The right upper body panel of our vehicle is 3 mm formed ABS, curved both ways. Its long front edge tends to wave, and a black face panel must lie flat on it. This part stiffens one stretch of that edge from inside.

The panel has three 5 mm holes there for 4.8 x 13 mm tapping screws, driven from outside, square to the skin. In side view, from the rear axle's middle on the road, they are at x = 1015, z = 1279; x = 1050, z = 1215; and x = 1095, z = 1096. The skin's surface is fixed by the body data. Nothing else holds the part, and the screws need at least 7 mm of grip. Dry inside, up to 60 °C in the sun. 100 a year.

A straight bar would pull the skin flat between the screws, so the batten has to follow a surface that curves both ways. At 100 a year that rules out a mould; I print it in PA12 powder, straight from the body data, with 0.15 mm left between it and the skin.

It is 16 mm wide and 7 thick. Stiffness goes with the cube of thickness, so for the same width the section is (7/3)³, nearly 13 times, that of the skin. Printed PA12 has a modulus of about 1.7 GPa against 2.2 for ABS, which leaves the batten about 10 times as stiff. PA12 also softens sooner than ABS, so at 60 °C I count on roughly half of that. It runs 22 mm past the outer holes, so the edge is also held beyond its last screws.

At each hole a 12 mm boss stands square to the skin, with a 3.6 mm pilot hole right through. The bosses reach 8 mm behind the skin, slightly deeper than the strip, to give the screws their full grip.

The part in CadQuery (millimetres):

```python
"""Right middle batten.

The body data are in the vehicle's frame: x forward from the rear axle, y to the left, z up from the road.
The part itself is built from its upper end, 22 past the top hole and close to the skin's outside, with z along its chord to the lower end.
"""

import cadquery as cq

WALL = 3
BOND = 0.15
CAB_ROWS = [
    [(1651, 0, 382), (1637, 210, 383), (1574, 378, 388), (1477, 497, 396), (1376, 571, 401), (1245, 631, 402), (1154, 670, 401)],
    [(1548, 0, 441), (1541, 190, 441), (1488, 332, 446), (1396, 437, 454), (1275, 510, 456), (1133, 563, 454), (1032, 597, 451)],
    [(1460, 0, 500), (1455, 180, 500), (1417, 302, 503), (1314, 396, 508), (1173, 466, 508), (1012, 524, 505), (901, 563, 503)],
    [(1383, 0, 569), (1379, 170, 569), (1347, 296, 571), (1242, 354, 573), (1081, 423, 572), (900, 496, 570), (779, 548, 569)],
    [(1360, 0, 680), (1352, 170, 680), (1312, 297, 681), (1201, 339, 681), (1000, 396, 680), (809, 483, 679), (677, 544, 678)],
    [(1299, 0, 851), (1291, 170, 851), (1248, 297, 851), (1136, 334, 850), (921, 382, 850), (709, 482, 849), (587, 543, 848)],
    [(1223, 0, 1050), (1215, 170, 1050), (1168, 298, 1051), (1057, 336, 1051), (852, 390, 1040), (635, 485, 1030), (508, 540, 1019)],
    [(1148, 0, 1233), (1142, 170, 1231), (1100, 299, 1227), (994, 346, 1211), (803, 409, 1190), (576, 484, 1171), (439, 532, 1149)],
    [(1092, 0, 1369), (1086, 169, 1367), (1051, 306, 1350), (956, 363, 1317), (764, 427, 1290), (542, 491, 1266), (390, 530, 1240)],
    [(949, 0, 1440), (947, 175, 1438), (929, 324, 1417), (855, 388, 1391), (704, 444, 1362), (502, 497, 1326), (351, 532, 1301)],
    [(741, 0, 1493), (739, 190, 1490), (726, 342, 1469), (682, 405, 1452), (592, 462, 1418), (442, 506, 1376), (311, 539, 1346)],
    [(471, 0, 1518), (471, 200, 1513), (469, 351, 1497), (460, 416, 1482), (436, 470, 1454), (361, 514, 1416), (272, 546, 1386)],
]
FLANK_JOINTS = [(1015, 1279), (1050, 1215), (1095, 1096)]
PILOT_D = 3.6
PILOT_L = 8
X, Y = cq.Vector(1, 0, 0), cq.Vector(0, 1, 0)


def at(point, z, x=None):
    """A plane at point whose normal points along z."""
    z = z.normalized()
    if x is None:
        x = X if abs(z.x) < 0.8 else Y
    return cq.Plane(point, x - z * x.dot(z), z)


def blend(points, t):
    """The place t along the cubic curve that control points guide."""
    points = [points[0] * 2 - points[1], *points, points[-1] * 2 - points[-2]]
    k = min(max(int(t), 0), len(points) - 4)
    t -= k
    weights = ((1 - t) ** 3, 3 * t ** 3 - 6 * t * t + 4, -3 * t ** 3 + 3 * t * t + 3 * t + 1, t ** 3)
    return sum((p * (w / 6) for p, w in zip(points[k:], weights)), cq.Vector())


def cab_surface(depth=0):
    """The front body's outer surface, lofted through its sections; or one at a depth outside it."""
    rows = [[cq.Vector(x, -y, z) for x, y, z in row[:0:-1]] + [cq.Vector(*p) for p in row] for row in CAB_ROWS]
    sections = []
    for k in range(2 * len(rows) - 1):
        below, guide, above = ([blend(column, k / 2 + step) for column in zip(*rows)] for step in (-0.01, 0, 0.01))
        places = [i / 3 for i in range(3 * len(guide) - 2)]
        points = []
        for t in places:
            across = blend(guide, t + 0.01) - blend(guide, t - 0.01)
            normal = across.cross(blend(above, t) - blend(below, t)).normalized()
            points.append(blend(guide, t) + normal * depth)
        sections.append(cq.Wire.assembleEdges([cq.Edge.makeSpline(points, parameters=places)]))
    return cq.Solid.makeLoft(sections).Faces()[0]


def hit(face, start, way):
    """The plane that touches face where a ray first meets it, facing the ray."""
    ray = cq.Edge.makeLine(start - way * 50, start + way * 950)
    ends = sorted((v.Center() for v in ray.split(face).Vertices()), key=lambda p: p.dot(way))
    point = ends[1]
    normal = face.normalAt(point)
    return at(point, normal if normal.dot(way) < 0 else normal * -1)


def lining(line, v0, v1, t, skin):
    """Lofts a strip that lies on the inside of the skin, between two distances from its line."""
    sections = []
    for k in range(17):
        point, along = line.positionAt(k / 16), line.tangentAt(k / 16)
        inside = cq.Vector(point.x - 60, 0.8 * point.y, point.z - 40)
        cut = at(point, along, hit(skin, point, (inside - point).normalized()).zDir)
        near, far = [], []
        for i in range(4):
            seat = hit(skin, point + cut.yDir * (v0 + (v1 - v0) * i / 3), cut.xDir * -1)
            p = cut.toLocalCoords(seat.origin)
            near.append(cut.toWorldCoords((p.x, p.y)))
            far.append(cut.toWorldCoords((p.x - t / seat.zDir.dot(cut.xDir), p.y)))
        far.reverse()
        sections.append(cq.Wire.assembleEdges([
            cq.Edge.makeSpline(near),
            cq.Edge.makeLine(near[-1], far[0]),
            cq.Edge.makeSpline(far),
            cq.Edge.makeLine(far[-1], near[0]),
        ]))
    return cq.Workplane(obj=cq.Solid.makeLoft(sections))


def cylinder(d, z0, z1, plane):
    """A cylinder from z0 to z1 of a plane."""
    return cq.Workplane(plane).workplane(offset=z0).circle(d / 2).extrude(z1 - z0)


def batten(seats):
    """Screwed behind the long front edge of the flank, the upper body panel, which it keeps flat against the black face."""
    points = [seat.origin for seat in seats]
    first = points[0] + (points[0] - points[1]).normalized() * 22
    last = points[-1] + (points[-1] - points[-2]).normalized() * 22
    line = cq.Edge.makeSpline([first, *points, last])

    part = lining(line, -8, 8, PILOT_L - 1, cab_surface(-WALL - BOND))
    for seat in seats:
        part = part.union(cylinder(12, -WALL - PILOT_L, -WALL - 1.5, seat))
        part = part.cut(cylinder(PILOT_D, -WALL - PILOT_L, 0, seat))

    # built with z along its chord
    frame = at(first, last - first, Y)
    return cq.Workplane(obj=part.solids().val().moved(frame.location.inverse))


skin = cab_surface()
result = batten([hit(skin, cq.Vector(x, -900, z), Y) for x, z in FLANK_JOINTS])
```
